One port in the cap of a vacuum waste bottle is a spare and has to be shut. Datum: the cap's top face at the port.

The port is threaded M12 x 1.5 and ends 15.5 mm below the datum. At its mouth is a recess 15.8 mm across and 1.15 mm deep with an O-ring 12 x 1.5 in it. A screw ring round the cap stands 0.5 mm above the datum and begins 12.4 mm from the port's axis.

The bottle is evacuated by up to 0.85 bar. Users open and close the port by hand, with gloves and without tools. The part is rinsed with ethanol or bleach and goes through steam at 121 °C for 20 minutes. Needed: 2,000 a year.

The plug must seal by hand force alone. Its head comes down flat on the cap, so the O-ring is always squeezed from 1.5 to 1.15 mm, 23%, however hard someone turns. The vacuum helps: within the O-ring's 13.5 mm mean diameter it pulls the plug in with 0.085 x 143 = 12 N.

The head is 18 mm across, which covers the recess with 1.1 mm to spare all round. It is 8.5 mm high, with 18 small grooves for gloved fingers.

I mould it in PPS with 40% glass, which keeps its thread stiff at 121 °C and stands brief rinsing. The shank is 14 mm long and stays 1.5 mm clear of the port's end.

A solid plug 12 to 18 mm thick would sink and cool slowly. So a bore of about 8 mm runs up from below into the head and leaves 1.9 mm of wall to the thread's crests and 2.5 mm on top.

CAD program (build123d, mm):

```python
"""Port plug."""

from build123d import *

PORT_D = 12
PORT_L = 14


def rounded(*corners):
    """A face through corners (x, y) or (x, y, radius)."""
    face = Face(Wire.make_polygon([c[:2] for c in corners]))
    for x, y, radius in (c for c in corners if len(c) > 2):
        face = face.fillet_2d(radius, [face.vertices().sort_by_distance((x, y, 0))[0]])
    return face if face.normal_at().Z > 0 else -face


def turned(*profile):
    """A solid of revolution through corners (r, z)."""
    return Solid.revolve(Plane.XZ * rounded(*profile), 360, Axis.Z)


def cone(r0, z0, r1, z1):
    return turned((0, z0), (r0, z0), (r1, z1), (0, z1))


with BuildPart() as plug:
    add(turned((4.1, -PORT_L), (PORT_D / 2, -PORT_L), (PORT_D / 2, 0), (9, 0), (8.8, 8.5, 0.8), (0, 8.5), (0, 6), (3.9, 6)))
    with PolarLocations(9.2, 18):
        add(cone(0.9, 1.5, 1.1, 8.5), mode=Mode.SUBTRACT)

result = plug.part
```
